Design the support under the rear deck joint of an outdoor patrol robot, 100 a year. The level deck meets a tail panel that falls away at 38.2°, and each presses 3 mm foam down to 2 mm at about 30 kPa, where spacer rings of 8 mm diameter round the screws stop it. The support spans the 260 mm between the steel side walls' flanges and continues their seating faces. Measured from the edge where the two seating faces meet, it takes one M4 screw from the deck and one from the tail panel, each 13.8 mm away on the centre plane. The screws come from outside, nobody can hold a nut behind them, and no water may pass along their threads.

Two seats at a fixed angle call for one folded angle. It is cut by laser from 1.5 mm S235, folded by 38.2° on the brake and welded between the walls' flanges, so both seats line up with the hull's. Each leg is 28 mm wide. That puts the screw near the middle of the leg and leaves about 10 mm of foam beyond its spacer hole. The fold stiffens the 260 mm span, and the screw in the middle of each face holds the panel down where it would bow most. The two 6.4 mm holes take blind self-clinching M4 nuts with closed ends, which are pressed in before welding, need no hand behind them and let no water through. The part is powder-coated with the hull.

The part in CadQuery (millimetres):

```python
"""Rear rim. An angle under the joint of deck and tail panel.

It is drawn where it sits in the robot: x = 0 is the centre plane, +y points to the tail and z = 0 is the ground.
The edge where the two seating faces meet lies at y = 318.8, z = 526.5."""

from math import atan2, cos, sin, tan
import cadquery as cq

SKIN = 1.5
BEND_R = 2
FOAM_GAP = 2
HULL_X, NOSE_Y, CREASE_Z, DECK_Y, DECK_Z = 150, 460, 420, 320, 530
FLANGE = 20
SCREW_IN = 15
RIM_LEG = 28
OPENING_X = HULL_X - FLANGE
SETBACK = SKIN + FOAM_GAP
FRAME_Z = DECK_Z - SETBACK
SLOPE = atan2(DECK_Z - CREASE_Z, NOSE_Y - DECK_Y)
FRAME_CORNER = (DECK_Y - SETBACK * tan(SLOPE / 2), FRAME_Z)
BLIND_HOLE = 6.4

# the section of the bent strip, with sharp corners
corner_y = FRAME_CORNER[0]
inner_corner = (corner_y - SKIN * tan(SLOPE / 2), FRAME_Z - SKIN)
slope_end = (corner_y + RIM_LEG * cos(SLOPE), FRAME_Z - RIM_LEG * sin(SLOPE))
section = [
    slope_end,
    FRAME_CORNER,
    (corner_y - RIM_LEG, FRAME_Z),
    (corner_y - RIM_LEG, FRAME_Z - SKIN),
    inner_corner,
    (slope_end[0] - SKIN * sin(SLOPE), slope_end[1] - SKIN * cos(SLOPE)),
]

rim = (
    cq.Workplane("YZ")
    .polyline(section).close()
    .extrude(OPENING_X, both=True)
    .edges(cq.selectors.NearestToPointSelector((0, *FRAME_CORNER))).fillet(BEND_R + SKIN)
    .edges(cq.selectors.NearestToPointSelector((0, *inner_corner))).fillet(BEND_R)
)

# top of the tail, back of the deck
tail_screw = cq.Plane(
    origin=(
        0,
        DECK_Y + SCREW_IN * cos(SLOPE) - SETBACK * sin(SLOPE),
        DECK_Z - SCREW_IN * sin(SLOPE) - SETBACK * cos(SLOPE),
    ),
    xDir=(1, 0, 0),
    normal=(0, sin(SLOPE), cos(SLOPE)),
)
deck_screw = cq.Plane(origin=(0, DECK_Y - SCREW_IN, FRAME_Z), xDir=(1, 0, 0), normal=(0, 0, 1))
for place in (tail_screw, deck_screw):
    rim = rim.cut(cq.Workplane(place).circle(BLIND_HOLE / 2).extrude(7, both=True))

result = rim
```
